Upper half of a greased worm gearbox. Datum: robot centre, z from the glass.

- Output shaft (0,75): bush 10 x 4 mm from z 31.9; gear radius 25.2, top z 29.2, its hub radius 7.3, top z 31.5.
- Middle pin (8.55,104.38), top z 35.2; gear radius 15.7, top z 34.3, hub z 32.1.
- Cluster pin (27.48,96.5), top z 40.2; gear radius 13.3, top z 39.4, hub z 37.2. Pins 4 mm.
- Worm along y at x 43, z 37, 7.2 across, to y 110.7; bearing 7 x 3 mm at y 106 to 109, 12 N thrust both ways.
- Motor face y 80.5: boss 10 x 2 mm, M2.5 threads 3 mm deep at z 29 and 45, 6 mm screws.
- Tray meets it at z 28.5. Common screws, 2.9 mm: (-25.5,57), (-13.5,103.5), (53.5,88).

Output peak 1.65 N m. Everything goes in from below, the motor from -y. 100,000 a year.

Gear centres matter most, so this one moulding locates motor, worm bearing, the upper bush and the pins' upper ends, and the tray is placed from it. Glass-filled nylon is stiff enough for 1.4 mm walls and stands grease.

The roof steps with the gears, 0.6 mm above each. Pins press into 3.96 mm seats and the bush into 9.91 mm. Bosses round the pins come down to 0.2 mm above the gears' hubs and limit their float.

The bearing slides up between two ribs with a 5.4 mm slot, which touch only its outer ring and take the thrust both ways. The motor bolts to an upright tab 3.1 mm thick, so a 6 mm screw enters 2.9 mm and can't bottom. A notch in the tunnel's end lets a driver reach the lower screw.

All rooms and seats draw downward; one slide along y forms the motor's pilot and holes. Two 2.5 mm pegs, far apart, place the tray.

The model, in CadQuery:

```python
"""Gearbox cover."""

import math
import cadquery as cq

WALL = 2
RIB_DRAFT = 0.6
CORNER_R = WALL / 2
ROOT_R = WALL / 4
PAD_Y = 75


def slope(angle):
    return math.tan(math.radians(angle))


def polar(r, angle):
    return r * math.cos(math.radians(angle)), r * math.sin(math.radians(angle))


CLEAR_D = 3.3
MOTOR_X, MOTOR_Y, MOTOR_Z = 43, 80.5, 37
MOTOR = dict(d=27.7, length=37.8, cap=5.5, tabs=5, shaft=2.3, reach=12, boss=10, boss_h=2, screws=8, thread=2.5)
WORM_MODULE = 0.7
WORM_STARTS = 2
WORM_PITCH_D = 5.8
LEAD_ANGLE = math.degrees(math.asin(WORM_STARTS * WORM_MODULE / WORM_PITCH_D))
WORM_LEAD = math.pi * WORM_PITCH_D * slope(LEAD_ANGLE)
WORM_Y = MOTOR_Y + 3
WORM_MESH = 13
WORM_SHOULDER = 22.5
WORM_L = 27.2
BEARING = dict(bore=3, inner=4.3, outer=4.65, outside=7, width=3)
CLUSTER_TEETH = 35
FIRST_MODULE, FIRST_PINION, MIDDLE_TEETH = 0.8, 13, 38
LAST_MODULE, LAST_PINION, GEAR_TEETH = 1, 12, 49
SWELL = 0.1  # the nylon gear grows in damp air
CLUSTER_PITCH_D = CLUSTER_TEETH * WORM_LEAD / WORM_STARTS / math.pi
FIRST_CENTRES = FIRST_MODULE * (FIRST_PINION + MIDDLE_TEETH) / 2 + SWELL
LAST_CENTRES = LAST_MODULE * (LAST_PINION + GEAR_TEETH) / 2 + SWELL
PAD_AT, CLUSTER_AT = (0, PAD_Y), (MOTOR_X - (CLUSTER_PITCH_D + WORM_PITCH_D) / 2, WORM_Y + WORM_MESH)
TRAIN_SPAN = math.dist(PAD_AT, CLUSTER_AT)
LAST_ANGLE = math.degrees(math.acos(CLUSTER_AT[0] / TRAIN_SPAN) + math.acos((TRAIN_SPAN**2 + LAST_CENTRES**2 - FIRST_CENTRES**2) / (2 * TRAIN_SPAN * LAST_CENTRES)))
MIDDLE_AT = (polar(LAST_CENTRES, LAST_ANGLE)[0], PAD_Y + polar(LAST_CENTRES, LAST_ANGLE)[1])
CLUSTER = dict(at=CLUSTER_AT, foot=29.5, web=34.9, top=39.4, rim=9.8, pin=22.2)
MIDDLE = dict(at=MIDDLE_AT, foot=22.1, web=29.8, top=34.3, rim=11.9, pin=17.2)
HUB_D, HUB_H, END_PLAY = 7, 0.3, 0.2
GEAR_Z = 22.2
GEAR_W = 7
GEAR_HUB_D = 14.5
PIN_D = 4
PIN_L = 18
PIN_PRESS = 0.04
UPPER_BUSH = dict(bore=6, outside=10, length=4)
BUSH_PRESS = 0.09
UPPER_BUSH_Z = 31.9
CASE_WALL, SPLIT_Z, CASE_PLAY, ROOF_PLAY = 1.4, 28.5, 0.1, 0.6
GEAR_ROOM, MIDDLE_ROOM, CLUSTER_ROOM = (PAD_AT, 25.9, GEAR_Z + GEAR_W), (MIDDLE_AT, 16.5, MIDDLE["top"]), (CLUSTER_AT, 14.1, CLUSTER["top"])  # centre, radius, top of the gear
HUB_ROOM_D, CASE_CORNER = GEAR_HUB_D + 1.5, CASE_WALL / 2
TAB_W, TAB_T, TAB_Z, TAB_CORNER, TAB_BORE, TAB_HOLE = 15, 3.1, (25.5, 48.5), 3, 8, 2.8
TUNNEL_W, TUNNEL_Y, TUNNEL_Z = 8.6, (MOTOR_Y + TAB_T + 0.13, WORM_Y + WORM_L + 0.4), MOTOR_Z + 4
POCKET_Z = 33
POCKET_RIB = 1.5
POCKET_SLOT = 5.4
POCKET_PLAY = 0.03
DRIVER_W, DRIVER_Z = 6, 32
CASE_EARS = [(-25.5, 57, 35), (-13.5, 103.5, -65), (53.5, 88, 180)]  # place, and the way to the case
CASE_PEGS = [(52.5, 94.5, 180), (-20.5, 52.5, 45)]  # the first enters a hole, the far one a slot
CASE_EAR_D = 7.2
CASE_EAR_T = 1.6
PEG_D = 2.5


def turned(*points):
    """A solid of revolution about z from (r, z) corners."""
    return cq.Workplane("XZ").polyline(points).close().revolve(360, (0, 0, 0), (0, 1, 0))


def peg(d, root, tip):
    """A boss or a core pin along z, d across at its tip."""
    return turned((0, root), (d / 2 + abs(tip - root) * slope(RIB_DRAFT), root), (d / 2, tip), (0, tip))


def blade(length, width, root, tip, draft=RIB_DRAFT):
    """A rib or a core blade along z with these sizes at its tip."""
    grow = 2 * abs(tip - root) * slope(draft)
    return (
        cq.Workplane("XY", origin=(0, 0, root))
        .rect(length + grow, width + grow)
        .workplane(offset=tip - root)
        .rect(length, width)
        .loft(ruled=True)
    )


def inside_corners(body, z=None):
    """The edges along which two faces meet in a sharp inside corner; with z, those that lie at that height."""
    solid, seen, corners = body.val(), [], []
    for face in solid.Faces():
        for edge in face.Edges():
            if z is None or all(abs(edge.positionAt(share).z - z) < 0.01 for share in (0, 0.5, 1)):
                middle = edge.positionAt(0.5)
                normal = face.normalAt(middle)
                for other, other_normal in seen:
                    if other.isSame(edge):
                        # a step out of one face and into the other stays in the material
                        step = (other_normal - normal) * 0.01
                        if normal.cross(other_normal).Length > 0.3 and solid.isInside(middle + step):
                            corners.append(edge)
                        break
                seen.append((edge, normal))
    return corners


def domed(body, radius):
    """The solid with the edges of its top face rounded."""
    return body.faces(">Z").edges().fillet(radius)


def ears(places, d, thickness):
    """Lugs at (x, y, way), each reaching along its way to what carries it."""
    lugs = cq.Workplane("XY")
    for x, y, way in places:
        lug = (
            cq.Workplane("XY")
            .moveTo(0, -d / 2)
            .lineTo(d, -d / 2)
            .lineTo(d, d / 2)
            .lineTo(0, d / 2)
            .threePointArc((-d / 2, 0), (0, -d / 2))
            .close()
            .extrude(thickness)
            .rotate((0, 0, 0), (0, 0, 1), way)
            .translate((x, y, 0))
        )
        lugs = lugs.union(lug) if lugs.solids().size() else lug
    return lugs


def gear_rooms(grow):
    """The rooms of gears and worm over the gearbox's split; or the skin that lies grow outside them."""
    corner = CASE_CORNER + grow
    # square at the motor's end, where the worm comes in
    tunnel = (
        blade(TUNNEL_W + 2 * grow, TUNNEL_Y[1] - TUNNEL_Y[0] + 2 * grow, SPLIT_Z, TUNNEL_Z + grow)
        .translate((MOTOR_X, sum(TUNNEL_Y) / 2, 0))
        .edges()
        .filter(lambda e: e.Center().y > TUNNEL_Y[0] + 1 and abs(e.Center().z - SPLIT_Z) > 1)
        .fillet(corner)
    )
    gear, middle, cluster = [
        domed(peg(2 * (radius + grow), SPLIT_Z, top + ROOF_PLAY + grow), corner).translate((*at, 0))
        for at, radius, top in (GEAR_ROOM, MIDDLE_ROOM, CLUSTER_ROOM)
    ]
    hub = domed(peg(HUB_ROOM_D + 2 * grow, SPLIT_Z, UPPER_BUSH_Z + grow), CASE_CORNER + grow / 4).translate((*PAD_AT, 0))
    return gear.union(middle).union(cluster).union(tunnel).union(hub)


def seat(d, mouth, bottom, lead_in=0.3):
    """A blind bore without draft, chamfered at its mouth."""
    return turned((0, mouth), (d / 2 + lead_in, mouth), (d / 2, mouth + math.copysign(lead_in, bottom - mouth)), (d / 2, bottom), (0, bottom))


def motor_holes():
    """Pilot, way for the worm and screw holes in the motor's tab."""
    back = cq.Plane(origin=MOTOR_PLACE, xDir=(1, 0, 0), normal=(0, 1, 0))
    pilot = seat(MOTOR["boss"] + 0.1, 0, MOTOR["boss_h"] + 0.1).rotate((0, 0, 0), (1, 0, 0), -90).translate(MOTOR_PLACE)
    bore = cq.Workplane(back).circle(TAB_BORE / 2).extrude(TAB_T + 0.2)
    screws = (
        cq.Workplane(back)
        .pushPoints([(0, -MOTOR["screws"]), (0, MOTOR["screws"])])
        .circle(TAB_HOLE / 2)
        .extrude(TAB_T + 0.2)
    )
    return pilot.union(bore).union(screws)


def driver_way():
    """Lets the driver in to the motor's lower screw; a tongue of the tray shuts it."""
    return blade(DRIVER_W, 2 * CASE_WALL, SPLIT_Z, DRIVER_Z, 3).translate((MOTOR_X, TUNNEL_Y[1] + CASE_WALL / 2, 0))


MOTOR_PLACE = (MOTOR_X, MOTOR_Y, MOTOR_Z)

bearing_y, bush_top = WORM_Y + WORM_SHOULDER, UPPER_BUSH_Z + UPPER_BUSH["length"]
pocket_y = bearing_y - POCKET_RIB

# the motor is screwed to its upright back
foot_grow, top_grow = [(MOTOR_Z + MOTOR["screws"] - z) * slope(RIB_DRAFT) for z in (SPLIT_Z, TAB_Z[1])]
tab = (
    cq.Workplane("XY", origin=(MOTOR_X, MOTOR_Y, SPLIT_Z))
    .rect(TAB_W + 2 * foot_grow, TAB_T + foot_grow, centered=(True, False))
    .workplane(offset=TAB_Z[1] - SPLIT_Z, origin=(MOTOR_X, MOTOR_Y, SPLIT_Z))
    .rect(TAB_W + 2 * top_grow, TAB_T + top_grow, centered=(True, False))
    .loft(ruled=True)
    .faces(">Z")
    .edges("|Y")
    .fillet(TAB_CORNER)
)
tab = tab.union(
    cq.Workplane("XY", origin=(MOTOR_X, MOTOR_Y, TAB_Z[0]))
    .box(TUNNEL_W - 0.4 - 2 * CASE_PLAY, TAB_T, SPLIT_Z - TAB_Z[0], centered=(True, False, False))
)

# the bearing slides in from below, between two ribs that touch its outer ring only
pocket = (
    blade(TUNNEL_W + 0.5, TUNNEL_Y[1] + 0.5 - pocket_y, TUNNEL_Z, POCKET_Z)
    .translate((MOTOR_X, (pocket_y + TUNNEL_Y[1] + 0.5) / 2, 0))
    .cut(peg(2 * CLUSTER_ROOM[1], SPLIT_Z, TUNNEL_Z).translate((*CLUSTER_AT, 0)))
)
for width, start, length in ((POCKET_SLOT, pocket_y - 1, TUNNEL_Y[1] - pocket_y + 1), (BEARING["outside"] + POCKET_PLAY, bearing_y, BEARING["width"] + POCKET_PLAY)):
    pocket = pocket.cut(
        cq.Workplane("XZ", origin=(MOTOR_X, start + length, MOTOR_Z - 5))
        .slot2D(10 + width, width, 90)
        .extrude(length)
    )

cover = gear_rooms(CASE_WALL).union(
    domed(peg(UPPER_BUSH["outside"] + 3.5, UPPER_BUSH_Z, bush_top + 1.2), CORNER_R).translate((*PAD_AT, 0))
)
cover = cover.newObject(inside_corners(cover)).fillet(CASE_CORNER)
cover = cover.union(ears(CASE_EARS + CASE_PEGS, CASE_EAR_D, CASE_EAR_T).translate((0, 0, SPLIT_Z)))
cover = cover.newObject(inside_corners(cover, SPLIT_Z + CASE_EAR_T)).fillet(ROOT_R)
cover = cover.union(tab)
# fills the slit between tab, tunnel and cluster room
cover = cover.union(
    blade(2 * CASE_WALL, 4 * CASE_WALL - 1, SPLIT_Z, TUNNEL_Z)
    .translate((MOTOR_X - TUNNEL_W / 2 - CASE_WALL, TUNNEL_Y[0] + CASE_WALL, 0))
)
cover = cover.cut(gear_rooms(0)).union(pocket).cut(driver_way()).cut(motor_holes())
cover = cover.cut(seat(UPPER_BUSH["outside"] - BUSH_PRESS, UPPER_BUSH_Z, bush_top, 0.5).translate((*PAD_AT, 0)))
for gear in (CLUSTER, MIDDLE):
    face_z = gear["web"] + WALL + HUB_H + END_PLAY
    cover = cover.union(peg(HUB_D, gear["top"] + ROOF_PLAY, face_z).translate((*gear["at"], 0)))
    cover = cover.newObject(inside_corners(cover, gear["top"] + ROOF_PLAY)).fillet(CASE_CORNER)
    cover = cover.cut(seat(PIN_D - PIN_PRESS, face_z, gear["pin"] + PIN_L).translate((*gear["at"], 0)))
cover = cover.cut(
    cq.Workplane("XY", origin=(0, 0, SPLIT_Z))
    .pushPoints([ear[:2] for ear in CASE_EARS])
    .circle(CLEAR_D / 2)
    .extrude(CASE_EAR_T)
)
tip_z = SPLIT_Z - CASE_EAR_T - 0.4
for x, y, way in CASE_PEGS:
    cover = cover.union(
        turned((0, SPLIT_Z), (PEG_D / 2, SPLIT_Z), (PEG_D / 2, tip_z + 0.4), (PEG_D / 2 - 0.4, tip_z), (0, tip_z))
        .translate((x, y, 0))
    )

result = cover
```
